The drive that swings a humanoid's right leg sideways needs a guard over its top and outer side, since the robot often falls on its hip. The drive is 50 mm square, with its corners trimmed to a radius of 33 mm about its axis, and 45 mm long, with its axis front to back. Its output, 33 mm across, stands 2.5 mm out of its front. From the middle of the drive, two M3 threads lie in its outer side, 25 mm out, 16 mm forward, and 18.5 mm above and below the axis. The saddle that holds the drive has 3 mm arms over its top and bottom, which end 9.5 mm inward of the axis. A 2 mm plate ties the saddle to the drive's front; it ends 17.5 mm inward of the axis and reaches 19 mm above and below it. The thigh's fork and covers turn in front and behind, from 25 mm off the middle. Outward, the thigh's shoulder sweeps at a radius of 44 mm about the drive's axis; the trunk leaves a radius of 44.5 mm about the crossing pitch axis. One is needed per robot, 150 a year.

I make a hood with 2 mm walls that leaves the drive free below, behind and on the inner side, so it slides on from outside over a drive already in its saddle. It is 49 mm deep, which leaves 0.5 mm to the fork at each end.

The outline reaches 34 mm outward. Its upper outer corner has a 20 mm radius, which brings it to about 40 mm from the axis, inside the thigh's 44 mm sweep. The front and rear rims are rounded by 6 mm, so the top also passes through the trunk's opening.

The front is an arch of 49 mm over the output, cut away below the axis and round the saddle's plate, so that it slides past both. Over the drive it is 1.7 mm thick, which leaves 0.3 mm of room. The inner part is relieved by 0.4 mm over the saddle's arm; that thins the front and rear walls there to 1.6 mm, and to about 1.1 mm under the rounded rims at the inner end. Two M3 cap screws sit in recessed posts with 2 mm floors, so their heads don't catch in a fall.

At 150 a year of one hand, a mould isn't worth making. PA12 powder prints the hood and its posts without draft, and bends before it breaks.

The model, in CadQuery:

```python
"""Right hip cover."""

import cadquery as cq

CLEAR = 3.4
COUNTERBORE = 6

# The leg's planetary servo module
SIDE = 50
LENGTH = 45
INSET = 6.5  # of the side holes from each end
FACE_HOLE = (21.5, 14)

FRONT_SIDE_HOLE = 18.5
HIP_ARM = 3
WALL = 2


def block(x0, x1, y0, y1, z0, z1):
    return cq.Workplane("XY").box(x1 - x0, y1 - y0, z1 - z0, centered=False).translate((x0, y0, z0))


def pillars(places, d, x, length):
    """Cylinders along x, at places given by their y and z."""
    return cq.Workplane("YZ", origin=(x, 0, 0)).pushPoints(places).circle(d / 2).extrude(length)


def hip_cover_seats():
    return [(INSET - LENGTH / 2, s * FRONT_SIDE_HOLE) for s in (-1, 1)]


def hip_hood(inset):
    outline = [
        (0, -27 + inset, 0),
        (34 - inset, -27 + inset, 10 - inset),
        (34 - inset, 30 - inset, 20 - inset),
        (-4, 40.5 - inset, 50),
        (-31, 32.5 - inset, 0),
        (-31, 0, 0),
    ]
    hood = cq.Workplane("XZ").polyline([p[:2] for p in outline]).close().extrude(24.5 - inset, both=True)
    for x, z, r in outline:
        if r:
            hood = hood.edges(cq.selectors.NearestToPointSelector((x, 0, z))).fillet(r)

    def on_rim(e):
        c = e.Center()
        return abs(c.y) > 24 - inset and c.x > -30 and (c.x > 5 or c.z > 0)

    return hood.edges().filter(on_rim).fillet(6 - inset)


def hip_cover():
    """A hood over the top and outer side of the left hip's drive. The origin is the drive's middle, x points outward and y backward; the right one is mirrored from it below, so its outer side faces -x."""
    half = SIDE / 2 + 0.4
    seat = SIDE / 2 + 2
    posts = pillars(hip_cover_seats(), 9, seat - 2, 12).intersect(hip_hood(WALL / 2))
    drive = (
        cq.Workplane("XZ", origin=(0, 30, 0))
        .polyline([(-40, -40), (half - 0.4, -40), (half - 0.4, 22), (21.8, half), (-40, half)])
        .close()
        .extrude(30 + LENGTH / 2 + 0.3)
    )
    front = cq.Workplane("XZ", origin=(0, -20, 0))
    return (
        hip_hood(0)
        .cut(hip_hood(WALL))
        .union(posts)
        .cut(drive)
        .cut(block(-40, -17, -30, 0, -40, 19.6))
        .cut(block(-40, half - 2, -30, 0, -40, 0))
        .cut(front.circle((SIDE - 1) / 2).extrude(10))
        .cut(front.center(*FACE_HOLE).circle(7 / 2).extrude(10))
        .cut(block(-40, -8.8, -22.9, 22.9, 0, SIDE / 2 + HIP_ARM + 0.4))
        # Screw holes under the seats of their heads, and room for the heads above.
        .cut(pillars(hip_cover_seats(), CLEAR, seat - 2, 2))
        .cut(pillars(hip_cover_seats(), COUNTERBORE, seat, 12))
    )


result = hip_cover().mirror("YZ")
```
